Two solar module frames stand 12.7 mm apart, and this part sits between them, sets that gap and presses both frames down when a 7.94 mm bolt through its middle is tightened. Measured from the bolt's axis, the frame walls are at ±6.35 mm, with rounded top edges; a 0.4 mm stainless sleeve, 42.5 mm long and 34.8 mm wide inside, slides over the part from one end, and its flanges lie between the part and the frame tops from ±7 mm outward, with teeth centred at ±10.25 mm (the sleeve's height will be folded to suit). The bolt pulls with 10 kN and wind adds up to 2.4 kN, shared by the two sides, and 750 A must cross from flange to flange for 4 s, outdoors; yearly need is 250,000.

Every working face runs straight along the gap, so this is an extrusion in 6063-T6, sawn to 45 mm, drilled 8.4 mm and tumbled. It stays bare because the current enters and leaves through its surface.

The wings and the ribs decide the strength. The wings are flat and 4.5 mm thick out to 13.5 mm, then taper to 3.8 mm, so the flange bears from 7 to 13.5 mm and the load is centred on the teeth. The lever to the root is 3.9 mm, and 6,200 × 3.9 / (45 × 4.5² / 6) gives 159 MPa against 170 if the load spreads evenly along the part. Lengthwise bending at the bolt hole sets the ribs' depth. The same even load puts 6,200 N on each end, centred 10.6 mm from the bolt, while the 19 mm washer under the bolt's head bears at 4.6 mm. Ribs that ended 9.6 mm below the top would yield: the section there would have a modulus of 90 mm³, and 6,200 × 6 / 90 gives 413 MPa against 170. So they reach 18 mm below the top, which raises the modulus to 280 mm³ and lowers the stress to 133 MPa. Before the part is made, a torque test must prove them. Without the taper the load would move outward and the root would yield.

The centre is 12.7 mm wide. Two ribs extend its sides to 18 mm below the top, well past the frames' rounded edges, with less metal than a solid block. Six grooves 0.2 mm deep under each wing raise the contact pressure on the flange.

The model, in build123d:

```python
"""Clamp body."""

from build123d import *

BOLT_HOLE = 8.4         # clearance for the 7.94 mm bolt
EDGE_R = 0.5            # small corners of the section
BODY_L = 45
BODY_W = 33
WING_T = 4.5            # from the root to past the teeth, which it backs
WING_TIP_T = 3.8
WING_R = 1.5
MODULE_GAP = 12.7
CENTRE_T = 7.6
RIB_W = 1.8
RIB_H = 10.4            # stiffens the section at the bolt hole, where 2 would yield
SERRATIONS = 6          # round grooves between flat crests, clear of each wing's root
SERRATION_PITCH = 0.8
SERRATION_R = 0.2
CAP_MOUTH = 14          # between the inturned flanges
TOOTH_ACROSS = 20.5
BEARING_EDGE = TOOTH_ACROSS - CAP_MOUTH / 2


def body_section():
    """Origin in the middle of the top."""
    wing, centre, foot = BODY_W / 2, MODULE_GAP / 2, -CENTRE_T - RIB_H
    with BuildSketch() as section:
        Polygon((0, 0), (0, -CENTRE_T), (centre - RIB_W, -CENTRE_T), (centre - RIB_W, foot), (centre, foot),
                (centre, -WING_T), (BEARING_EDGE, -WING_T), (wing, -WING_TIP_T), (wing, 0), align=None)
        fillet([v for v in section.vertices() if v.X > RIB_W and v.Y < -WING_R], EDGE_R)
        fillet(section.vertices().group_by(Axis.X)[-1].sort_by(Axis.Y)[-1], WING_R)
        with Locations([(BEARING_EDGE - (i + 1) * SERRATION_PITCH, -WING_T) for i in range(SERRATIONS)]):
            Circle(SERRATION_R, mode=Mode.SUBTRACT)
        mirror(about=Plane.YZ)
    return section.sketch


with BuildPart() as body:
    with BuildSketch(Plane.YZ):
        add(body_section())
    extrude(amount=BODY_L / 2, both=True)
    Hole(BOLT_HOLE / 2)

result = body.part
```
